- Half of a pinch latch in the top of a hard disk's carrier. A finger draws it 3 mm inward to free the disk.
- Datum: the middle of the latch's spring, outward along the slide; heights above the carrier's floor.
- Room: 25.4 mm wide, 10.7 mm high, end wall at 46.1 mm with a notch 19 mm wide. A bar 3.3 mm high crosses the floor from 38.5 to 40.9 mm.
- Finger opening in the roof: egg-shaped, from 19.3 to 43.3 mm, 18.5 mm wide.
- Spring: 8 mm outside, axis at height 4.2, its end at 14 mm. It pushes outward with 11 N, and 18 N when pinched.
- Two fixed ribs under the roof, 5 mm either side of the axis, end at 6 mm and stop the travel.
- Catch: steel 0.8 mm thick, face at 47.7 mm, windows 4 mm wide at 4.7 mm either side, from height 3.8 to 9.7.
- The carrier is pushed straight down past the catch and must snap in by itself. Pulled up, it loads each window with 25 N.
- 240,000 a year.

It slides dry on plastic, so the material is acetal, moulded in one piece.

A plate 24.6 mm wide and 1.5 mm thick runs under the roof, and two ribs 1.2 mm thick run on the floor, so the slider can't tip. Its inner end starts at 9 mm and meets the fixed ribs after 3 mm.

Two pawls, 3 mm wide, reach 2 mm past the steel's face. The 3 mm pinch therefore leaves 1 mm clear. Their flat tops hold against a pull. Underneath, ramps at about 35 degrees to the way in push them back as the carrier goes down.

The finger cup starts 4.5 mm outside the opening's inner edge, so it is still in full view when pinched. It narrows toward its floor, and a raised lip gives the fingertip an edge to pull.

A wall at 14 mm takes the spring, between two short ribs 8.6 mm apart. The mould parts under the plate and needs no slides, which matters at 240,000 a year.

CAD program (FreeCAD, mm):

```python
"""Rear slider. y counts outward from the middle of the spring; the carrier's floor is at z = 159.7."""

import math
import FreeCAD as App
import Part
from FreeCAD import Vector

TOP = 172
PLAY = 0.3
ROW = 111
CAP_W = 5
DRIVE_L = 147
DRIVE_Z = 11
CARRIER_L = ROW - CAP_W - 2 * PLAY
CARRIER_WALL = 1.3
HEAD_Z = DRIVE_Z + DRIVE_L + 0.2
FLOOR_Z, ROOF_Z = HEAD_Z + 1.5, TOP - 1.6
WELL_Y, WELL_FROM, WELL_TO, WELL_W = 5.3, 19.3, 43.3, 18.5  # WELL_Y is the origin's distance from the carrier's middle
PAWL_TOP, PAWL_Z, PAWL_X, PAWL_W, PAWL_TIP = ROOF_Z - 1.7, 164, 4.7, 3, ROW / 2 - 0.5
PINCH = 3
SLIDER_FROM = 9
SPRING_SEAT = 14


def drafted(z, points, w, h, length, draft=1):
    """Rectangular ribs that grow thinner downward from z."""
    inset = length * math.tan(math.radians(draft))
    ribs = []
    for x, y in points:
        rib = Part.makeWedge(
            -w / 2, 0, -h / 2, -h / 2 + inset, -w / 2 + inset,
            w / 2, length, h / 2, h / 2 - inset, w / 2 - inset,
        )
        # a wedge narrows along its y, which is turned to point down
        rib.Placement = App.Placement(Vector(x, y, z), App.Rotation(Vector(1, 0, 0), -90))
        ribs.append(rib)
    return ribs


def well(z, start, end, width):
    """A finger well's egg-shaped outline, wide end first."""
    big, small = width / 2, width / 4
    lean = math.asin((big - small) / (end - start - big - small))
    near, far = [(r * math.cos(lean), y + r * math.sin(lean)) for r, y in ((big, start + big), (small, end - small))]
    near_right, near_left = Vector(near[0], near[1], z), Vector(-near[0], near[1], z)
    far_right, far_left = Vector(far[0], far[1], z), Vector(-far[0], far[1], z)
    return Part.Wire([
        Part.Arc(near_right, Vector(0, start, z), near_left).toShape(),
        Part.LineSegment(near_left, far_left).toShape(),
        Part.Arc(far_left, Vector(0, end, z), far_right).toShape(),
        Part.LineSegment(far_right, near_right).toShape(),
    ])


offset = WELL_Y

end, tip, low = CARRIER_L / 2 - CARRIER_WALL - 0.1 - offset, PAWL_TIP - offset, FLOOR_Z + 0.1
cup, wall, deep = WELL_FROM + PINCH + 1.5, 1.2, PAWL_TOP - low

part = Part.makeBox(24.6, end - SLIDER_FROM, ROOF_Z - 0.2 - PAWL_TOP, Vector(-24.6 / 2, SLIDER_FROM, PAWL_TOP))
part = part.fuse(drafted(PAWL_TOP, [(side * 11.7, (SLIDER_FROM + 37) / 2) for side in (-1, 1)], wall, 37 - SLIDER_FROM, deep, 0.7))  # runners
part = part.fuse(drafted(PAWL_TOP, [(side * 4.9, (SLIDER_FROM + SPRING_SEAT + 1) / 2) for side in (-1, 1)], wall, SPRING_SEAT + 1 - SLIDER_FROM, deep, 0.7))
part = part.fuse(drafted(PAWL_TOP, [(0, SPRING_SEAT + wall / 2)], 11, wall, deep, 0.7))  # the spring's seat
part = part.fuse(drafted(PAWL_TOP, [(side * PAWL_X, (tip + 40) / 2) for side in (-1, 1)], PAWL_W, tip - 40, PAWL_TOP - PAWL_Z))

ramps = Part.Face(Part.makePolygon([
    Vector(-10, tip, PAWL_TOP - 0.8),
    Vector(-10, tip - 2.7, PAWL_Z),
    Vector(-10, tip, PAWL_Z),
    Vector(-10, tip, PAWL_TOP - 0.8),
])).extrude(Vector(20, 0, 0))
part = part.cut(ramps)

outer, inner = [
    Part.makeLoft(
        [
            well(floor, cup + 1 - grow, cup + 9.5 + grow, 7 + 2 * grow),
            well(rim, cup - grow, WELL_TO + grow + grow / 4, WELL_W - 2 + 2 * grow),
        ],
        True,
        True,
    )
    for grow, floor, rim in ((wall, low, PAWL_TOP), (0, low + wall, ROOF_Z - 0.2))
]
part = part.fuse(outer).cut(inner)

# the lip that the finger pulls
lip = Part.makeCylinder(9, 1.4, Vector(0, cup - wall + 9, ROOF_Z - 0.2))
lip = lip.cut(Part.Face(well(ROOF_Z - 0.2, cup, WELL_TO, WELL_W - 2)).extrude(Vector(0, 0, 1.4)))
lip = lip.common(Part.makeBox(WELL_W, 2 * (cup + 4), 1.4, Vector(-WELL_W / 2, -(cup + 4), ROOF_Z - 0.2)))

result = part.fuse(lip).removeSplitter()
Part.show(result)
```
